This shaft takes torque from a gearbox's last carrier to the customer's hub: 3 N m at worst, with 50 N sideways at mid-hub and 20 N either way along the axis. Counting forward from the mounting face, the hub (8 mm bore, set screw, shaft 7 mm across the flat) grips from 7 to 20; two 8 x 16 x 4 mm ball bearings sit at -6.75 to -2.75 and -1.75 to 2.25 with a 1 mm ring between them and a 0.2 mm shim beyond each, and the 3 mm thick carrier lies from -9.95 to -6.95, with another gear 0.15 mm behind it. The shaft must keep the carrier and bearings together without projecting behind the carrier, and 100,000 are made a year.

C45 bar is turned, milled and ground, since the journal must fit the bearings closely. The journal is 8.005 mm, tight in the inner rings, and the part outside them is 8 mm for the hub.

Six round flutes, down to 6.2 mm, form a spline over the carrier's 3 mm. The inner end is riveted out to 9 mm in a 0.5 mm countersink, so it holds the carrier and stays flush.

In front of the outer shim, a 7.6 x 0.9 mm groove takes a standard circlip. The bearings are thus held between carrier and circlip, which carry thrust both ways. The spline's 6.2 mm root is the thinnest section: 3 N m gives about 64 MPa of shear there. At the groove it gives 35 MPa, and the side load about 13 MPa of bending.

The shaft projects 21 mm from the mounting face. The flat is 15 mm long, from 6 to 21, and so covers the whole hub. Overall length is 30.95 mm.

The model, in build123d:

```python
"""Output shaft.

It is drawn forward along z from the carrier's rear face, so the mounting face is at z = 9.95.
Names that end in _Z are stations from the rear rim of the motor's can.
"""

from build123d import *

UP = (Align.CENTER, Align.CENTER, Align.MIN)
GAP = 0.15  # between faces that run past each other
CAN_L = 57
PLANET_W = (3.5, 5)
CARRIER_T = (2.6, 3)
FLANGE_T = 5.5
RING_L = 13.5
FRONT_L = 9
RECESS = 1
BEARING_W = 4
OUT_D, OUT_REACH, FLAT_ACROSS, FLAT_L, OUT_CHAMFER = 8, 21, 7, 15, 0.4  # 8 h7 shaft with a flat for a set screw
FLUTES = 6
FLUTE_R = 1.7
SPLINE_ROOT_D = 6.2
FLARE_D, FLARE_H, FLARE_STOCK = 9, 0.5, 0.3  # the spline's end is riveted into a countersink
SHIM_T = 0.2
DISTANCE_T = 1
CLIP_T, GROOVE_D, GROOVE_W = 0.8, 7.6, 0.9  # DIN 471
RING_Z = CAN_L + FLANGE_T
FRONT_Z = RING_Z + RING_L
FACE_Z = FRONT_Z + FRONT_L
PLANET_Z = (RING_Z + RECESS, RING_Z + RECESS + PLANET_W[0] + CARRIER_T[0] + 2 * GAP)
CARRIER_Z = [z + w + GAP for z, w in zip(PLANET_Z, PLANET_W)]
BEARING_Z = [CARRIER_Z[1] + CARRIER_T[1] + SHIM_T + k * (BEARING_W + DISTANCE_T) for k in (0, 1)]
CLIP_Z = BEARING_Z[1] + BEARING_W + SHIM_T
JOURNAL_D = OUT_D + 0.005
OUT_L, GROOVE_AT = FACE_Z + OUT_REACH - CARRIER_Z[1], CLIP_Z + CLIP_T - GROOVE_W - CARRIER_Z[1]


def turned(points):
    """A solid of revolution about z from (radius, z) corners; a third number rounds the corner."""
    with BuildPart() as body:
        with BuildSketch(Plane.XZ) as section:
            Polygon(*[p[:2] for p in points], align=None)
            for r, z, radius in (p for p in points if len(p) == 3):
                fillet(section.vertices().sort_by_distance((r, z, 0))[0], radius)
        revolve(axis=Axis.Z)
    return body.part


def flutes():
    with BuildSketch() as grooves:
        with PolarLocations(SPLINE_ROOT_D / 2 + FLUTE_R, FLUTES):
            Circle(FLUTE_R)
    return grooves.sketch


def flare():
    return turned([(0, 0), (FLARE_D / 2, 0), (FLARE_D / 2 - FLARE_H + 0.1, FLARE_H), (0, FLARE_H)])


riveted = True

r, journal, c, start = OUT_D / 2, JOURNAL_D / 2, OUT_CHAMFER, 0 if riveted else -FLARE_STOCK
with BuildPart() as shaft:
    add(turned([(0, start), (journal - c, start), (journal, start + c), (journal, GROOVE_AT), (GROOVE_D / 2, GROOVE_AT), (GROOVE_D / 2, GROOVE_AT + GROOVE_W),
                (r, GROOVE_AT + GROOVE_W), (r, OUT_L - c), (r - c, OUT_L), (0, OUT_L)]))
    extrude(flutes(), amount=CARRIER_T[1], both=True, mode=Mode.SUBTRACT)
    with Locations((0, FLAT_ACROSS, OUT_L - FLAT_L)):
        Box(OUT_D, OUT_D, FLAT_L, align=UP, mode=Mode.SUBTRACT)
    if riveted:
        add(flare())

result = shaft.part
```
